Two of these guide each sprung jaw of a phone clamp; a clamp has four, so 160,000 are needed a year.

- Datum: the clamp's middle, with the jaw shut; + is toward the rod's own jaw.
- The jaw slides out by 21 mm and must stop there.
- Jaw: a hole, 2.48 mm, ends on a step at +26.3, with a 2 mm opening beyond. The rod must never pull out.
- Clamp's near end wall: +17.9 to +20.1, with a 2.7 mm opening. Far end wall: -17.9 to -20.1, with a 4.1 mm opening. Between the walls runs a channel 4.4 mm wide. Beyond the far wall, the opposite jaw is hollow as far as -26.
- Spring: 4.2 mm outside, 3.3 mm inside. It pushes the rod away from the near wall and is 34.9 mm long with the jaw shut.
- Load: 23 N on the jaw's lip when fully open, 19 mm off the rods' plane.
- Greased; touched by hands.

The rod is guide, spring seat and stop in one. At 160,000 a year, a stepped round piece is best cold headed from wire. Stainless 304 stays clean where the open rod is touched.

The 2.5 mm shank runs through the near wall into the jaw, where its tip is a press fit in the 2.48 mm hole. A smooth 2.5 mm tip would be only 0.02 mm larger than the hole; the tolerances of rod and moulded jaw can use that up, and then the spring or a tug on the open jaw pulls the rod out. So the last 5 mm have a rolled diamond knurl, 2.6 mm across its crests, that bites 0.06 mm deep into the jaw all round. The program draws it as a plain band of that size. It starts at +21.3, clear of the near wall. From the lip, each rod sees 23 × 19 / 2 = 220 N mm, or about 140 MPa in bending.

The head's underside lies at -17, which gives the spring its 34.9 mm. A 3.1 mm step fits inside the spring and is 13.9 mm long. After 21 mm of travel it meets the near wall, which its 2.7 mm opening won't let it pass.

The head is 3.9 mm across and 7.5 mm long. When shut, it passes through the far wall and ends at -24.5, inside the other jaw. When open, its end is still at -3.5, so the rod is guided over about 23.5 mm.

CAD program (CadQuery, mm):

```python
"""Jaw rod."""

import cadquery as cq

CLAMP_W = 40.2
JAW_TRAVEL = 21
CLAMP_END = 2.2
ROD_D, ROD_STEP_D, ROD_HEAD_D = 2.5, 3.1, 3.9
ROD_TAIL_X, ROD_HEAD_X, ROD_TIP_X = -24.5, -17, 26.3  # the long head reaches into the other jaw, and guides the open jaw over 23.5
JAW_SPRING = (4.2, 0.45, CLAMP_W / 2 - CLAMP_END - ROD_HEAD_X)  # outside, wire, fitted length
ROD_STEP = JAW_SPRING[2] - JAW_TRAVEL
ROD_KNURL, ROD_KNURL_D = 5, 2.6  # rolled diamond knurl that bites into the jaw: length, and size across its crests, drawn as a plain band


def rod_profile():
    """Radius and height from under the head; the step stops the open jaw."""
    tail, length = ROD_TAIL_X - ROD_HEAD_X, ROD_TIP_X - ROD_HEAD_X
    return [(0, tail), (ROD_HEAD_D / 2 - 0.3, tail), (ROD_HEAD_D / 2, tail + 0.3), (ROD_HEAD_D / 2, 0), (ROD_STEP_D / 2, 0), (ROD_STEP_D / 2, ROD_STEP), (ROD_D / 2, ROD_STEP),
            (ROD_D / 2, length - ROD_KNURL), (ROD_KNURL_D / 2, length - ROD_KNURL), (ROD_KNURL_D / 2, length - 0.2), (ROD_KNURL_D / 2 - 0.2, length), (0, length)]


def make_jaw_rod():
    return cq.Workplane("XZ").polyline(rod_profile()).close().revolve(360, (0, 0), (0, 1))


result = make_jaw_rod()
```
